Job: carry a drone's lift motor and enclose the speed controller beneath it. Datum: the shaft's axis at the housing's lower face; x points away from the drone's body.

Above sits a motor 100 mm across. Its foot is 92 mm wide, with four M4 threads at 45° on a 40 mm circle; screws come from inside. Three motor leads drop side by side at x = 31, spaced 5.2 mm across.

Below, a flat plate closes the space. Four M4 screws at (±30, ±28.5) and two M3 at (-76, ±22) come up through it and reach 8 mm in.

The controller is potted, so the housing need not be watertight. It lies on that plate, from x = -69 to 11, 34 mm wide and 17.8 mm high at its tallest. It sheds its heat downward.

Lift is 130 N, torque 6.6 N·m at peak. Spray, dust, washing. 1,800 a year.

The motor wants a round seat and the controller a long room, so the plan is a 96 mm disc with a tail 56 mm wide that ends at x = -82. The disc carries the whole 92 mm foot, even inside its 1 mm chamfer.

Height follows from the stack: 17.8 mm of controller and a 3.5 mm roof leave 0.7 mm free in 22 mm. Roof and bosses carry lift and torque; the side walls are 2.5 mm.

It is milled from 6061-T6 and anodised. Everything but the motor's seat and its chamfer is reached from below: the hollow, the outline, and threads 9.5 mm deep for screws that reach 8 mm. The six threads stand in bosses of 5 mm radius. Inside corners have a radius of 5.5 mm, so a stout cutter clears the room.

A 20 × 12 mm slot at x = 31 passes the three leads side by side.

The model, in CadQuery:

```python
"""Controller housing."""

import cadquery as cq

PITCH = {3: 0.5, 4: 0.7, 5: 0.8, 6: 1}
CLEAR = {3: 3.4, 4: 4.5, 5: 5.5}
SIDES = (1, -1)
MOUNT_SCREWS = [(a * 30, b * 28.5) for a in SIDES for b in SIDES]
TAIL_SCREWS = [(-76, s * 22) for s in SIDES]
HOUSING_D, HOUSING_H, HOUSING_WALL, HOUSING_ROOF, TAIL_L, TAIL_W = 96, 22, 2.5, 3.5, 82, 56
MOUNT_THREAD, PHASE_X = 9.5, 31
MOTOR_PCD = 40


def tapped(body, points, d, depth):
    """Blind tapped holes, drilled three pitches deeper than the thread."""
    return (
        body.pushPoints(points).circle(d / 2).cutBlind(depth)
        .pushPoints(points).circle((d - PITCH[d]) / 2).cutBlind(depth + 3 * PITCH[d])
    )


def housing_plan(height, inset=0):
    """A disc under the motor with a tail toward the body."""
    length = TAIL_L - inset
    tail = (
        cq.Workplane("XY")
        .box(length, TAIL_W - 2 * inset, height, centered=(False, True, False))
        .edges("|Z").fillet(6 - inset)
        .translate((-length, 0, 0))
    )
    return (
        cq.Workplane("XY")
        .circle(HOUSING_D / 2 - inset).extrude(height)
        .union(tail)
        .edges("|Z").filter(lambda e: -HOUSING_D / 2 < e.Center().x < -HOUSING_D / 4)
        .fillet(10 + inset)
    )


room_h = HOUSING_H - HOUSING_ROOF
room = (
    housing_plan(room_h, HOUSING_WALL)
    .pushPoints(MOUNT_SCREWS + TAIL_SCREWS).circle(5).cutBlind(room_h)
)
room = (
    cq.Workplane("XY")
    .add(room.faces("<Z").wires()).toPending()
    .offset2D(-5.5)
    .offset2D(5.5)
    .extrude(room_h)
)

part = (
    housing_plan(HOUSING_H)
    .faces(">Z").edges().chamfer(1)
    .cut(room)
    .pushPoints([(PHASE_X, 0)]).slot2D(20, 12, 90).cutBlind(HOUSING_H)
    .polarArray(MOTOR_PCD / 2, 45, 360, 4).circle(CLEAR[4] / 2).cutBlind(HOUSING_H)
)
part = tapped(part, MOUNT_SCREWS, 4, MOUNT_THREAD)
part = tapped(part, TAIL_SCREWS, 3, MOUNT_THREAD)

result = part
```
